A flooded survey submarine needs one blunt nose fairing a year, 299 mm long, that continues a hull 1,270 mm square with 320 mm corners and rounds it into a flat front on a 315 mm radius. From its aft edge, 20 M6 screws stand 16 mm forward in an aluminium ring that lies about 7 mm under the surface, each in a sleeve 8 mm across and 7 mm long; a tow rod 60 mm across ends flush with the front, 25 mm above the centreline, and a release panel 330 mm wide runs from the deck over the rounding and down the front to 100 mm above the centreline. The panel must fly out freely, and the cap meets 4.9 kPa of flow at 6 knots and 30 MPa of sea on both faces at depth.

Rounded edges that run round rounded corners call for forming, and ASA over a simple tool does it for one piece. The wall is 3.7 mm; the router trims the edge and cuts the slot.

ASA shrinks about 0.36 per cent more than the frame at depth, 2.3 mm on each half width. The ring lies some 3 mm under the cap's inner face, so the cap can close in without touching it. Its 11 mm holes leave 1.5 mm round the sleeves, and the screws tighten on the sleeves, not on the plastic.

The slot is 332 mm wide, 1 mm clear of the release panel on each side, and open at the aft edge, where the panel runs on over the deck. The tow rod has a 64 mm hole. These gaps also let the flow's pressure in behind the flat front, which could hardly bear it from one side. That needs a trial at speed.

CAD program (FreeCAD, mm):

```python
"""Nose cap, drawn where it lies in the hull: x runs forward, with the cap's aft edge at 5171; y runs to port and z up from the centreline."""

import math
import FreeCAD as App
import Part
from FreeCAD import Vector

HALF, CORNER = 635, 320  # the parallel body: half width and corner radius
SKIN = 4  # aluminium skins
WALL = 3.7  # fairings as formed
SEAM = 1  # a panel ends this far short of its seam
X_JOINTS = (2445, 4025)
X_MID = sum(X_JOINTS) / 2
X_CAP, X_NOSE, NOSE_EDGE = 5170, 5470, 315
HATCH_HALF = 165
HATCH_Z = 100
STRAP_ROW = 17
TOW_Z = 25
TOW_TIP_R = 30
ROUTED_R = 5.5
PANEL_HOLE = 11
SIDES = (-1, 1)  # starboard, port


def drill(point, normal, d, depth):
    """The cutter for a hole whose mouth is at the point, with the normal out of the work."""
    return Part.makeCylinder(d / 2, depth + 1.5, point - normal * depth, normal)


def section(x):
    """Half width and corner radius at x."""
    if x > X_NOSE - NOSE_EDGE:
        drop = NOSE_EDGE - math.sqrt(NOSE_EDGE**2 - (x - X_NOSE + NOSE_EDGE) ** 2)
        return HALF - drop, CORNER - drop
    return HALF, CORNER


def girth(x):
    """Along the surface from the middle of a side to the middle of a corner."""
    half, corner = section(x)
    return half - corner + corner * math.pi / 4


def skin_point(x, s):
    """On the top quarter, s along the girth to port."""
    half, corner = section(x)
    flat = half - corner
    angle = max(abs(s) - flat, 0) / corner
    return Vector(x, math.copysign(min(abs(s), flat) + corner * math.sin(angle), s), flat + corner * math.cos(angle))


def on_skin(x, s):
    """The point on the skin and the normal out of it."""
    along = skin_point(x + 0.5, s) - skin_point(x - 0.5, s)
    across = skin_point(x, s + 0.5) - skin_point(x, s - 0.5)
    normal = along.cross(across)
    normal.normalize()
    return skin_point(x, s), normal


TOP, STARBOARD, BOTTOM, PORT = [App.Rotation(Vector(1, 0, 0), turn) for turn in (0, 90, 180, 270)]


def skin_row(x, girths, quarters):
    places = [on_skin(x, s) for s in girths]
    return [(quarter.multVec(point), quarter.multVec(normal)) for quarter in quarters for point, normal in places]


def both(*values):
    return [side * v for v in values for side in SIDES]


BOW_ROW = [*both(210, 410), girth(X_MID)]
BILGE_ROW = [*both(360, 460), girth(X_MID)]  # the nose cap's flat heads keep off the belly that the hull lies on
NOSE_CAP_SCREWS = skin_row(X_CAP + STRAP_ROW, BOW_ROW, [TOP, STARBOARD, PORT]) + skin_row(X_CAP + STRAP_ROW, BILGE_ROW, [BOTTOM])


def bow_body(inset):
    half = HALF - inset
    front = X_NOSE - inset
    aft = X_CAP - 100
    bow = Part.makeBox(front - aft, 2 * half, 2 * half, Vector(aft, -half, -half))
    bow = bow.makeFillet(CORNER - inset, [e for e in bow.Edges if abs(e.Curve.Direction.x) > 0.9])
    return bow.makeFillet(NOSE_EDGE - inset, [e for e in bow.Edges if e.CenterOfMass.x > front - 0.1])


cap = bow_body(0).cut(bow_body(WALL))
cap = cap.common(Part.makeBox(400, 1400, 1400, Vector(X_CAP + SEAM, -700, -700)))

# the bow panel's slot is cut at 45 degrees
slot_half = HATCH_HALF + SEAM
slot = Part.makeBox(800, 2 * slot_half, 500, Vector(-800, -slot_half, -250))
slot = slot.makeFillet(ROUTED_R, [e for e in slot.Edges if abs(e.Curve.Direction.z) > 0.9])
SLOT_PLANE = App.Placement(Vector(X_NOSE, 0, HATCH_Z - 3 * SEAM), App.Rotation(Vector(0, 1, 0), 45))
cap = cap.cut(slot.transformed(SLOT_PLANE.toMatrix()))

NOSE_CAP_HOLES = [drill(point + normal, normal, PANEL_HOLE, SKIN + 3) for point, normal in NOSE_CAP_SCREWS]
NOSE_CAP_HOLES.append(drill(Vector(X_NOSE, 0, TOW_Z), Vector(1, 0, 0), 2 * TOW_TIP_R + 4, SKIN + 2))
cap = cap.cut(NOSE_CAP_HOLES)

result = cap
Part.show(result)
```
